Design the bracket that bolts a rack unit to the post beside it; one piece should serve left and right. Side rails carry the weight, so the bracket only holds the unit in. Somebody may still pull the handles with the rack screws in place: 200 N forwards per bracket.

Measure from the unit's side face and from mid-height.
- Rack: M6 holes 16 mm outboard, at ±44.45. The space is 133.35 mm high and ends 27 mm outboard.
- Unit: behind its front panel is a recess 3 mm deep and 121 high. Two M5 handle screws cross it 16.5 mm inboard, at ±51.5, and clamp whatever lies there against a steel frame. Other screw heads begin 31 mm inboard.

The bracket must earth the unit to the frame and is seen from the front. 1,000 a year.

The recess already offers a clamp, so the ear is a flat plate with a tongue and needs no screws of its own. It is 3 mm thick, to fill the recess, and laser-cut from 5052 aluminium. It is tumbled and painted, with the clamped area masked for earth contact.

The tongue is 120 mm high and reaches 28 mm inboard, short of the screw heads. Two 5.5 mm holes take the handle screws. The visible part is 25 x 132.5 mm with 2.5 mm corner chamfers. Slots of 10 x 7 mm, lying crosswise, let an M6 screw move 2 mm either way across the rack.

If only the handle screws held it, 200 N at 32.5 mm would bend the section through their holes: 6,500 / (109 x 9 / 6) = 40 MPa, far below yield. The outline is the same above and below mid-height, so the piece turns over for the other side.

CAD program (build123d, mm):

```python
"""Ear. The handle screws clamp its tongue between front panel and frame, where the paint is masked for earth."""

from build123d import *

WIDTH = 216
SIDE = WIDTH / 2
CLEAR = {3: 3.4, 4: 4.5, 5: 5.5}
EAR_T = 3
EAR_HEIGHT, EAR_WIDTH, EAR_CHAMFER = 132.5, 25, 2.5  # EIA-310, 3U
SLOT, SLOT_X, SLOT_PITCH = (10, 7), 16, 88.9
TONGUE = (28, 120)
HANDLE_X = 91.5
HANDLE_PITCH = 103
CUT = Mode.SUBTRACT


def grid(dx, dy, about=(0, 0)):
    """The corners of a rectangle, or the ends of a line."""
    return sorted({(about[0] + i * dx / 2, about[1] + k * dy / 2) for i in (-1, 1) for k in (-1, 1)})


def holes(places, d, depth=4):
    with Locations(*places):
        Hole(d / 2, depth)


with BuildPart() as ear:
    with BuildSketch() as outline:
        Rectangle(EAR_WIDTH, EAR_HEIGHT, align=(Align.MIN, Align.CENTER))
        chamfer(outline.vertices(), EAR_CHAMFER)
        Rectangle(*TONGUE, align=(Align.MAX, Align.CENTER))
        with Locations(*grid(0, SLOT_PITCH, (SLOT_X, 0))):
            SlotOverall(*SLOT, mode=CUT)
    extrude(amount=EAR_T)
    holes(grid(0, HANDLE_PITCH, (HANDLE_X - SIDE, 0)), CLEAR[5])

result = ear.part
```
